This is the body-side half of the core of a toy robot's right arm: upper arm, fixed elbow, wrist and closed fist. The outer half meets it in the arm's middle plane.

Datum: the elbow's centre. The forearm points forward; the upper arm rises, leaning 15 degrees back. The shoulder's axis crosses it 36 mm up. There a square peg passes through, 10.9 mm wide with 3.3 mm corners, two flats parallel to the forearm. It turns the arm with up to 125 mN m.

Shoulder and forearm covers have 17.8 mm openings for the arm. The shoulder cover leaves 15 mm radius round its axis. The forearm's front ends 33 mm ahead. A cup 8.0 mm across passes sideways 18.5 mm ahead. The outer half has a 2.0 mm pin, 3 mm long, 44 mm ahead.

Children will pull the fist. 100,000 a year.

One moulding from shoulder to knuckles has no joint at elbow or wrist that a child could break. The tube is 17.5 mm across, which clears the covers' openings by 0.15 mm a side, and bends on a 10 mm radius. It runs 10 mm past the shoulder's axis, so the peg's hole is closed all round.

That hole is about 11.0 mm square, 0.15 mm over the peg. At 125 mN m each corner presses with only some 15 N, so ABS is strong enough, and it cements to the outer half. An 8.3 mm hole lets the cup pass.

The fist is a palm with four curled fingers and a thumb. Solid, it would sink and cool slowly, so palm, fingers and thumb are hollow from the joint plane, and the tube's wall is 1.5 mm. The fingers' hollow narrows to a radius of 4.7 mm at its lower end, which leaves 1.0 mm of wall in the groove between the two lowest fingers; a radius of 5.6 mm would leave only 0.4 mm, too thin for a fist that children pull. A solid thumb would be 3.8 mm deep and would sink, so it is cored to a 1.5 mm wall. The outer half shares the groove and the thumb, so its designer is asked for the same 4.7 mm radius and the same core. A 4.6 mm boss with a 2.15 mm hole takes the other half's pin, with room for cement. Everything opens toward the joint plane, so the mould needs no slide.

The model, in CadQuery:

```python
"""Right core inner."""

import math
import cadquery as cq

WALL = 1.5
RIB_DRAFT, BOSS_DRAFT = 0.5, 0.7
PLAY = 0.15  # on the diameter, between the pin and its hole
LIP_PLAY = 0.1
TOWER_D = 8.2
SMALL_BOSS_D = 4.6
DOWEL_D = 2.0  # moulded pins
SHOULDER_HALF_L = 13
UPPER_ARM_D, UPPER_ARM_L, UPPER_ARM_LEAN, ELBOW_BEND_R = 17.5, 36, 15, 10
BAND_Y = -18.5
WRIST_Y = -33.3
PALM_ROWS = ((0, 9.4, 10, 10, 2.1), (3, 10.3, 11.6, 11.6, 2.3), (8, 10.8, 12.8, 12.8, 2.6), (13, 10, 12.6, 12.6, 2.7), (16.5, 7.5, 11, 11, 2.7),
             (18, 2.5, 8, 8, 2.5))
FINGERS = [(7.6, -47.2, 8.6), (2.2, -47.8, 9), (-3.2, -47.4, 8.7), (-8.4, -46.6, 7.6)]  # (z, y, radius of the curl)
FINGER_T, THUMB_D, THUMB = 6.2, 7.6, [(-39.5, 10), (-46.5, 13.2)]  # (y, z)
FIST_DOWEL = (-44, 0)
PEG_W = 11
PEG_R = 3.3
CORE_TOP = 10
FAR = 300  # beyond every piece


def turned(profile):
    """A profile of (r, along) revolved about z; the corners between its ends have a radius."""
    outline = cq.Workplane(cq.Plane((0, 0, 0), (-0.8, 0.6, 0), (0.6, 0.8, 0))).moveTo(*profile[0])
    for before, (r, along, radius), after in zip(profile, profile[1:-1], profile[2:]):
        here = cq.Vector(r, along)
        back = (cq.Vector(before[0], before[1]) - here).normalized()
        on = (cq.Vector(after[0], after[1]) - here).normalized()
        half = back.getAngle(on) / 2
        start = here + back * (radius / math.tan(half))
        middle = here + (back + on).normalized() * (radius / math.sin(half) - radius)
        end = here + on * (radius / math.tan(half))
        outline = outline.lineTo(start.x, start.y).threePointArc((middle.x, middle.y), (end.x, end.y))
    return outline.lineTo(*profile[-1]).close().revolve(360, (0, 0), (0, 1))


def palm_skin(grow):
    """A smooth body through the palm's rows, grown all round."""
    line = [(s, a, b, n) for s, a, b, _, n in PALM_ROWS]
    middle, high = (line[0][0] + line[-1][0]) / 2, (line[-1][0] - line[0][0]) / 2
    deep, wide = max(r[1] for r in line), max(r[2] for r in line)
    for _ in range(3):  # round the corners between the rows
        line = [line[0], *[tuple(p + (q - p) * t for p, q in zip(a, b)) for a, b in zip(line, line[1:]) for t in (0.25, 0.75)], line[-1]]
    steps = [math.dist(a[:3], b[:3]) for a, b in zip(line, line[1:])]
    sections, count = [], 15
    for k in range(count):
        s, i = k * sum(steps) / (count - 1), 0
        while i < len(steps) - 1 and s > steps[i]:
            s, i = s - steps[i], i + 1
        along, a, b, n = (p + (q - p) * s / steps[i] for p, q in zip(line[i], line[i + 1]))
        y = WRIST_Y - middle - (along - middle) * (1 + grow / high)
        points = []
        for j in range(24):
            u, v = math.sin(j * math.pi / 12), math.cos(j * math.pi / 12)
            r = (abs(u) ** n + abs(v) ** n) ** (-1 / n)
            points.append(cq.Vector(-a * r * v * (1 + grow / deep), y, b * r * u * (1 + grow / wide)))
        edge = cq.Edge.makeSpline(points, periodic=True, parameters=list(range(25)))
        sections.append(cq.Wire.assembleEdges([edge]))
    return cq.Solid.makeLoft(sections)


UP_Y, UP_Z = math.sin(math.radians(UPPER_ARM_LEAN)), math.cos(math.radians(UPPER_ARM_LEAN))  # up the arm
SHOULDER_AT = (UP_Y * UPPER_ARM_L, UP_Z * UPPER_ARM_L)


def core_body(grow):
    """Upper arm, bend and wrist as one tube, with the palm."""
    end = UPPER_ARM_L + CORE_TOP + grow
    bend = ELBOW_BEND_R / math.tan(math.radians(90 + UPPER_ARM_LEAN) / 2)
    path = (
        cq.Workplane("YZ")
        .moveTo(WRIST_Y - 4, 0)
        .lineTo(-bend, 0)
        .tangentArcPoint((bend * UP_Y, bend * UP_Z), relative=False)
        .lineTo((end + 1) * UP_Y, (end + 1) * UP_Z)
    )
    tube = (
        cq.Workplane(cq.Plane((0, WRIST_Y - 4, 0), (-1, 0, 0), (0, 1, 0)))
        .circle(UPPER_ARM_D / 2 + grow)
        .sweep(path)
    )
    above = (
        cq.Workplane("XZ")
        .polyline([(-12, end + 0.3), (12, end - 0.3), (12, end + 5), (-12, end + 5)])
        .close()
        .extrude(12, both=True)
        .rotate((0, 0, 0), (1, 0, 0), -UPPER_ARM_LEAN)
    )
    return tube.cut(above).union(palm_skin(grow))


core = core_body(0)

# Four curled fingers, and the thumb on top
for z, y, r in FINGERS:
    finger = turned([(0, z - FINGER_T / 2 - 0.3), (r, z - FINGER_T / 2, FINGER_T / 2 - 0.1), (r, z + FINGER_T / 2, FINGER_T / 2 - 0.1),
                     (0, z + FINGER_T / 2 + 0.3)])
    core = core.union(finger.translate((0, y, 0)))

(y0, z0), (y1, z1) = THUMB
reach = math.dist(*THUMB)
thumb = turned([(0, -3), (THUMB_D / 2 + 0.8, -3, THUMB_D / 2), (THUMB_D / 2 - 0.3, reach + 3.3, THUMB_D / 2 - 0.6), (0, reach + 3.3)])
thumb_room = turned([(0, WALL - 3), (THUMB_D / 2 - 0.8, WALL - 3, THUMB_D / 2 - WALL),
                     (THUMB_D / 2 - 1.7, reach + 3.3 - WALL, THUMB_D / 2 - 0.6 - WALL), (0, reach + 3.3 - WALL)])
along_thumb = cq.Location(cq.Plane((0, y0, z0), (1, 0, 0), (0, y1 - y0, z1 - z0)))
core = core.union(thumb.val().moved(along_thumb))

# The hollow inside the fingers; it narrows downward, to leave a wall in the lowest groove
fist_room = turned([(0, -9.3), (4.7, -9.3, 2.5), (6.8, 0, 20), (6.2, 8.6, 2.5), (0, 8.6)]).translate((0, -47.2, 0))

# Where the journal's tapered peg passes a half of the core
width = PEG_W + LIP_PLAY - 2 * (SHOULDER_HALF_L - UPPER_ARM_D / 3) * math.tan(math.radians(RIB_DRAFT))
peg_hole = (
    cq.Workplane("YZ", origin=(0, *SHOULDER_AT))
    .rect(width + 0.05, width + 0.05)
    .extrude(20)
    .edges("|X")
    .fillet(PEG_R - 0.1)
)
band_hole = cq.Workplane("YZ").center(BAND_Y, 0).circle((TOWER_D + 0.1) / 2).extrude(20, both=True)

core = (
    core.cut(core_body(-WALL))
    .cut(fist_room)
    .cut(thumb_room.val().moved(along_thumb))
    .cut(cq.Workplane("YZ").rect(2 * FAR, 2 * FAR).extrude(-FAR))
    .cut(peg_hole)
    .cut(band_hole)
)

# A cemented pin shuts the fist
boss = cq.Workplane("YZ").center(*FIST_DOWEL).circle(SMALL_BOSS_D / 2).extrude(9.6, taper=-BOSS_DRAFT)
pin_hole = cq.Workplane("YZ").center(*FIST_DOWEL).circle((DOWEL_D + PLAY) / 2).extrude(8, taper=BOSS_DRAFT)

result = core.union(boss).cut(pin_hole)
```
